Under each footplate of a gait trainer sits a part that slides sideways on two steel rods, so that the foot can be set in or out. Two per machine, 40 a year.

Datum: the height of the rods, below the ankle axis. The rods are 9.9 mm thick, chromed, and run sideways 85 mm in front and 32 mm behind. An M6 adjusting screw lies parallel to them, 25 mm in front; it turns in the ankle frame but can't move endwise, and must drive your part both ways. The setting is then locked by an M6 hand knob from the toe end, bearing on the front rod.

The footplate's underside is 10 mm above the datum, with countersunk M5 holes 60 mm in front and 10 mm behind. Foot straps pass beneath it from 30 mm either side of the middle.

A child may stand on one foot: 500 N, straight below the ankle. No grease, please, as it's close to clothing.

Sliding on chromed steel without grease points to acetal. One milled bar serves as slide, nut and footplate mount, with no bushes.

It is 30 mm wide, well inside the straps, and 20 mm high, which puts the rods at mid-height. It runs from 135 mm in front to 50 mm behind. The rod bores are 10 mm, so there is 0.1 mm of play.

Of the 500 N, the rear rod takes 500 x 85 / 117 = 363 N. Over a 10 x 30 mm bore that is 1.2 MPa. Bending between the rods is 11.6 N m, about 6 MPa, which acetal carries easily.

The adjusting screw's M6 thread runs through the whole 30 mm, because threads in plastic need length. Each turn moves the foot 1 mm.

The toe knob enters from the front end. Its hole is clear for 30 mm and threaded for the last 15 mm before the front rod's bore. Two M5 threads, 14 mm deep, hold the footplate.

The model also has two 4 mm holes, 12 mm deep, in the front end, either side of the toe knob. Nothing fastens there, so leave them out when the bar is milled.

The model, in FreeCAD:

```python
"""Foot carrier. Origin at the height of the rods, under the ankle."""

import FreeCAD as App
import Part
from FreeCAD import Vector

X, Y, Z = Vector(1, 0, 0), Vector(0, 1, 0), Vector(0, 0, 1)
PITCH = {3: 0.5, 4: 0.7, 5: 0.8, 6: 1, 8: 1.25, 10: 1.5, 12: 1.75}  # ISO 261
TAP_DRILL = {3: 2.5, 4: 3.3, 5: 4.2, 6: 5, 8: 6.8, 10: 8.5}
CLEAR = {3: 3.4, 4: 4.5, 5: 5.5, 6: 6.6, 8: 9, 10: 11}  # ISO 273, medium
ROD_D = 10
FOOT_ROD_Z = -100
FOOT_ROD_YS = (-85, 32)
SOLE_Z = -90
FOOT_KNOB_Y = -25
CARRIER = (-135, 50)
SOLE_SCREW_YS = (-60, 10)


def bore(shape, points, way, d, depth):
    for p in points:
        shape = shape.cut(Part.makeCylinder(d / 2, depth, Vector(*p), way))
    return shape


def tapped(shape, points, way, d, depth):
    """A blind thread, drilled three pitches deeper."""
    shape = bore(shape, points, way, d, depth)
    return bore(shape, points, way, TAP_DRILL[d], depth + 3 * PITCH[d])


top = SOLE_Z - FOOT_ROD_Z
carrier = Part.makeBox(30, CARRIER[1] - CARRIER[0], 2 * top, Vector(-15, CARRIER[0], -top))
carrier = bore(carrier, [(-15, y, 0) for y in FOOT_ROD_YS], X, ROD_D, 30)
carrier = bore(carrier, [(-15, FOOT_KNOB_Y, 0)], X, 6, 30)
carrier = bore(carrier, [(0, CARRIER[0], 0)], Y, 6, FOOT_ROD_YS[0] - CARRIER[0])
carrier = bore(carrier, [(0, CARRIER[0], 0)], Y, CLEAR[6], 30)
carrier = bore(carrier, [(x, CARRIER[0], 5) for x in (-10, 10)], Y, 4, 12)
carrier = tapped(carrier, [(0, y, top) for y in SOLE_SCREW_YS], -Z, 5, 14)

result = carrier.removeSplitter()
Part.show(result)
```
